This frame holds two geared wheels that grip 1 mm solder wire. Datum: chassis face z = 0; wire at x = 0, z = 15, running along y; wheel axes at y = 0.
- Spindles at x ±6.25 in flanged bearings (8 mm, 2.4 mm below the flange); gears 13.5 mm across. Tooth force 64 N.
- Lid, 2.5 mm thick and cut away at x < 6, y > 10, at z = 19.5 with the upper bearings: 2 mm pegs at (−4.8, −11) and (7.5, 9.3), M2.5 screws at (−9, −11) and (10.3, 11.8).
- Chassis: 2.5 mm dowels at (−4, −11.5) and (−1, 12); M3 standoffs, 4.2 mm across and 3 high, at (−7.3, −19.5) and (19, 11).
- Motor axis (13.75, −10): pinion 13.5 mm across from z = 4.5, 22 mm pilot level with the chassis face. One of its screws, on a 7 mm washer, stands at (−1.75, −25.5).
- Wire guide from below, nose 4.8 mm.
- Roller above y = 17.7.
- The frame lifts off with the motor in place. 500 a year.

Gear mesh and wire line depend on where the bearings sit, so both seats and the lid's peg holes are milled in one set-up, from 6061-T6 bar.

The 3.5 mm floor has 8.01 mm seats: the bearings slide out by hand, and the lid shuts them in. A 15 mm channel gives the gears 0.75 mm at each side. It is open at both ends, so the second spindle can slide in sideways and mesh.

The floor's edge stays about 7.1 mm from the motor's axis, against the pinion's 6.75 mm tip radius, so the frame lifts off past it. A relief 23 mm across and 0.5 mm deep keeps it flat on the chassis even if the motor's pilot stands proud.

The feet are 3.5 mm thick over 3 mm standoffs, so the screws clamp the feet. Wire enters by a 1.3 mm hole with a 1 mm lead-in; the guide's nose has a 5 mm hole opposite.

CAD program (FreeCAD, mm):

```python
"""Cassette frame. Here y counts from the chassis's lower edge, so the wheel axes lie at y = 36.5; x and z are the brief's."""

import math
import FreeCAD as App
import Part
from FreeCAD import Vector

PITCH = {2: 0.4, 2.5: 0.45, 3: 0.5, 4: 0.7, 6: 1}
CLINCH_D = 4.2  # shank of self-clinching nuts and standoffs, M2.5 and M3
LEAD = 0.3
REAM_UNDER, REAM_OVER = 0.02, 0.03  # holes that hold or pass a bought pin
BEARING_D = 8
SLIDING_SEAT = BEARING_D + 0.01  # H7, for an outer ring that lifts out by hand
DECK_Y = 15
WIRE_H = DECK_Y
WIRE_HOLE_D = 1.3
MODULE = 0.5
TEETH = 25
MESH = MODULE * TEETH
WHEEL_Y = 36.5
WHEELS = [(MESH / 2, WHEEL_Y), (-MESH / 2, WHEEL_Y)]
MOTOR_DROP = 10
MOTOR = (MESH / 2 + math.sqrt(MESH**2 - MOTOR_DROP**2), WHEEL_Y - MOTOR_DROP)
MOTOR_PILOT_D = 22
CASSETTE_X = (-12.5, 14)
CASSETTE_Y = (22, 52)
CASSETTE_H = 22
LID_T = 2.5
FRAME_FLOOR, FRAME_CHANNEL, PINION_ROOM, FRAME_WALL_END = 3.5, 15, 8.8, 5
FRAME_FEET, FRAME_FOOT_W, FOOT_HOLE_D = [(-7.3, 17), (19, 47.5)], 9, CLINCH_D + 0.3
FRAME_PINS, FRAME_PIN_D, FRAME_PIN_DEEP = [(-4, 25), (-1, 48.5)], 2.5, 4.5
PILOT_RELIEF_D, PILOT_RELIEF = MOTOR_PILOT_D + 1, 0.5  # the frame stands on the chassis, clear of the motor's pilot
ENTRY_X = 5.5
ENTRY_Y = 47
LID_SCREWS = [(-9, 25.5), (10.3, 48.3)]
LID_PEGS, LID_PEG_D, LID_PEG_H = [(-4.8, 25.5), (7.5, 45.8)], 2, 2
GUIDE_NOSE_D = 5
UP = Vector(0, 0, 1)
DOWN = Vector(0, 0, -1)
NORTH = Vector(0, 1, 0)
SOUTH = Vector(0, -1, 0)


def about(middle, width):
    return middle - width / 2, middle + width / 2


def block(x, y, z):
    """A box between two values on each axis."""
    return Part.makeBox(x[1] - x[0], y[1] - y[0], z[1] - z[0], Vector(x[0], y[0], z[0]))


def hole(shape, at, way, d, depth, lead=0):
    shape = shape.cut(Part.makeCylinder(d / 2, depth, Vector(*at), way))
    if lead:
        shape = shape.cut(Part.makeCone(d / 2 + lead, d / 2, lead, Vector(*at), way))
    return shape


def tapped(shape, at, way, m, depth):
    """A blind thread, with its core hole two pitches deeper."""
    shape = hole(shape, at, way, m, depth)
    return hole(shape, at, way, m - PITCH[m], depth + 2 * PITCH[m])


def dowel_hole(shape, at, way, d, depth):
    """A blind reamed hole, with its pilot hole a little deeper."""
    shape = hole(shape, at, way, d - REAM_UNDER, depth, LEAD)
    return hole(shape, at, way, d - 0.2, depth + 0.8)


LID_Z = CASSETTE_H - LID_T

(x0, x1), (y0, y1) = CASSETTE_X, CASSETTE_Y
channel = about(WHEEL_Y, FRAME_CHANNEL)

outline = [(x0, FRAME_FEET[0][1] - 4), (x0 + FRAME_FOOT_W, FRAME_FEET[0][1] - 4), (x0 + FRAME_FOOT_W, y0), (FRAME_WALL_END, y0),
           (FRAME_WALL_END, channel[0]), (x1, MOTOR[1] + PINION_ROOM),
           (x1, y1 - FRAME_FOOT_W), (FRAME_FEET[1][0] + 4, y1 - FRAME_FOOT_W), (FRAME_FEET[1][0] + 4, y1), (x0, y1)]
points = [Vector(x, y, 0) for x, y in outline]
floor = Part.Face(Part.makePolygon(points + points[:1])).extrude(Vector(0, 0, FRAME_FLOOR))
corners = []
for e in floor.Edges:
    c = e.CenterOfMass
    if abs(c.z - FRAME_FLOOR / 2) > 0.01:
        continue  # only the upright edges
    if c.y < y0 + 0.1 and c.x < 0 or c.y > WHEEL_Y and c.x > x1 - 0.1 or abs(c.y - channel[0]) < 0.1:
        corners.append(e)
floor = floor.makeFillet(2.8, corners)

entry = block((x0, ENTRY_X), (ENTRY_Y, y1), (LID_Z, CASSETTE_H))
entry = entry.makeFillet(1, [e for e in entry.Edges
                             if e.CenterOfMass.distanceToPoint(Vector(ENTRY_X, ENTRY_Y, LID_Z + LID_T / 2)) < 0.01])

frame = floor.fuse(block((x0, FRAME_WALL_END), (y0, channel[0]), (0, LID_Z)))
frame = frame.fuse(block(CASSETTE_X, (channel[1], y1), (0, LID_Z)))
frame = frame.fuse(entry).removeSplitter()

for x, y in WHEELS:
    frame = hole(frame, (x, y, FRAME_FLOOR), DOWN, SLIDING_SEAT, FRAME_FLOOR, 0.2)
frame = hole(frame, (*MOTOR, 0), UP, PILOT_RELIEF_D, PILOT_RELIEF)
for x, y in FRAME_FEET:
    frame = hole(frame, (x, y, 0), UP, FOOT_HOLE_D, FRAME_FLOOR)
for x, y in LID_SCREWS:
    frame = tapped(frame, (x, y, LID_Z), DOWN, 2.5, 6.5)
for x, y in FRAME_PINS:
    frame = dowel_hole(frame, (x, y, 0), UP, FRAME_PIN_D, FRAME_PIN_DEEP)
for x, y in LID_PEGS:
    frame = dowel_hole(frame, (x, y, LID_Z), DOWN, LID_PEG_D + REAM_UNDER + REAM_OVER, LID_PEG_H + 0.5)
frame = hole(frame, (0, y0, WIRE_H), NORTH, GUIDE_NOSE_D, channel[0] - y0, LEAD)
frame = hole(frame, (0, y1, WIRE_H), SOUTH, WIRE_HOLE_D, y1 - channel[1], 1)

result = frame.removeSplitter()
Part.show(result)
```
